- Frame inside a tilting cooking head. Joins the two tilt trunnions to the spindle of a heavy, overhung drum.
- Datum: middle of the tilt axis; x along it, y up across the drum, z toward the drum's mouth.
- Trunnions: 34 mm spigots on the axis, from both sides.
- Spindle housing: on a face at z −151, centred at y 35; bore 52, four M6 on a 104 mm circle. A motor bracket clamps from behind.
- Head's shell: inner faces at x ±206.8 below y 35, half round above.
- M32 cable gland at (−174, 0); terminal strip, two M3, 56 apart about (−112, −7); M4 earth screw at (−130, 65).
- The drum, radius 182 about y 35, fills the space ahead of z −71.
- 60 N·m on the left trunnion, 170 N weight on each, 39 N·m from the overhung drum.
- Warm, some steam. 300 a year.

The load path is a U: two arms from the trunnions back past the drum, and a beam across behind it. I cut it as one blank from 4 mm 304 plate and fold it, so the trunnion's own weld is the only one between trunnion and spindle face.

The arms are 70 mm wide and lie flat against the shell, 21 mm clear of the drum. The left one carries 60 N·m plus 170 N × 0.151 m = 86 N·m at its root: 86,000 / (4 × 70² / 6) = 26 MPa.

The overhung drum tries to twist the beam, and a flat plate is weak against that. So the beam is 164 mm high and has flanges along both long edges, reaching 25 mm behind it. They run out 190 mm each way, until the upper one meets the round of the shell, where it is welded.

The spindle's hole is 52.4 mm, a little over the housing's bore, so the turned parts centre on each other and not on this plate. Threads for strip and earth are tapped directly.

The part in FreeCAD (millimetres):

```python
"""Cradle."""

import FreeCAD as App
import Part
from FreeCAD import Vector
import math

SKIN_T = 1.2
CLEAR = {2: 2.4, 3: 3.4, 4: 4.5, 5: 5.5, 6: 6.6, 8: 9}
AXIS_Y = 35
HEAD_R = 208
HEAD_INNER = HEAD_R - SKIN_T
TRUNNION_SPIGOT_D = 34
CRADLE_T, BEAM_Z, BEAM_HALF, BEAM_FLANGE, ARM_HALF, ARM_END = 4, -151, 82, 25, 35, 35
BEAM_SPAN = math.sqrt(HEAD_INNER**2 - BEAM_HALF**2)  # the beam's upper flange runs out to the shell, and is welded to it against twist
BEAM_REAR = BEAM_Z - CRADLE_T
LEAD_X = -174
HEAD_GLAND_D = 32
BEARING_6205 = (25, 52, 15, 33.6)
HOUSING_PCD = 104
HOUSING_SCREWS = [(HOUSING_PCD / 2 * math.cos(math.radians(a)), HOUSING_PCD / 2 * math.sin(math.radians(a))) for a in range(0, 360, 90)]
STRIP_AT = (-112, -42)
STRIP_PITCH = 56
HEAD_EARTH = (-130, 30)
STRIP_SCREWS = [(STRIP_AT[0] + side * STRIP_PITCH / 2, STRIP_AT[1]) for side in (-1, 1)]


def channel(w, h, t):
    """Section of a folded channel, open towards +y; its bends have an inside radius of t."""
    x, y = w / 2 - 2 * t, 2 * t  # centre of the right bend
    edges = []
    # the outside from left to right, then the inside back again
    for r, side in ((2 * t, -1), (t, 1)):
        d = r * math.sqrt(0.5)
        a, b = Vector(side * (x + r), h, 0), Vector(side * (x + r), y, 0)
        c, e = Vector(side * x, y - r, 0), Vector(-side * x, y - r, 0)
        f, g = Vector(-side * (x + r), y, 0), Vector(-side * (x + r), h, 0)
        edges += [
            Part.LineSegment(a, b).toShape(),
            Part.Arc(b, Vector(side * (x + d), y - d, 0), c).toShape(),
            Part.LineSegment(c, e).toShape(),
            Part.Arc(e, Vector(-side * (x + d), y - d, 0), f).toShape(),
            Part.LineSegment(f, g).toShape(),
            Part.LineSegment(g, Vector(-side * (x + 3 * t - r), h, 0)).toShape(),
        ]
    return Part.Face(Part.Wire(edges))


arms = channel(2 * HEAD_INNER, ARM_END - BEAM_REAR, CRADLE_T).extrude(Vector(0, 0, 2 * ARM_HALF))
arms.Placement = App.Placement(Vector(0, ARM_HALF, BEAM_REAR), App.Rotation(Vector(1, 0, 0), 90))
flanges = channel(2 * BEAM_HALF, BEAM_FLANGE + CRADLE_T, CRADLE_T).extrude(Vector(0, 0, 2 * BEAM_SPAN))
flanges.Placement = App.Placement(
    Vector(-BEAM_SPAN, AXIS_Y, BEAM_Z),
    App.Rotation(Vector(0, -1, 0), Vector(0, 0, -1), Vector(1, 0, 0)),
)
cradle = arms.fuse(flanges).removeSplitter()

holes = [(0, 0, BEARING_6205[1] / 2 + 0.2)]
holes += [(x, y, CLEAR[6] / 2) for x, y in HOUSING_SCREWS]
holes += [(HEAD_EARTH[0], HEAD_EARTH[1], 4 / 2)]
holes += [(x, y, 3 / 2) for x, y in STRIP_SCREWS]
holes += [(LEAD_X, -AXIS_Y, HEAD_GLAND_D / 2 + 0.25)]

cutters = [Part.makeCylinder(TRUNNION_SPIGOT_D / 2 + 0.1, 3 * HEAD_R, Vector(-1.5 * HEAD_R, 0, 0), Vector(1, 0, 0))]
cutters += [Part.makeCylinder(r, CRADLE_T + 2, Vector(x, AXIS_Y + y, BEAM_REAR - 1)) for x, y, r in holes]

result = cradle.cut(cutters).removeSplitter()
Part.show(result)
```
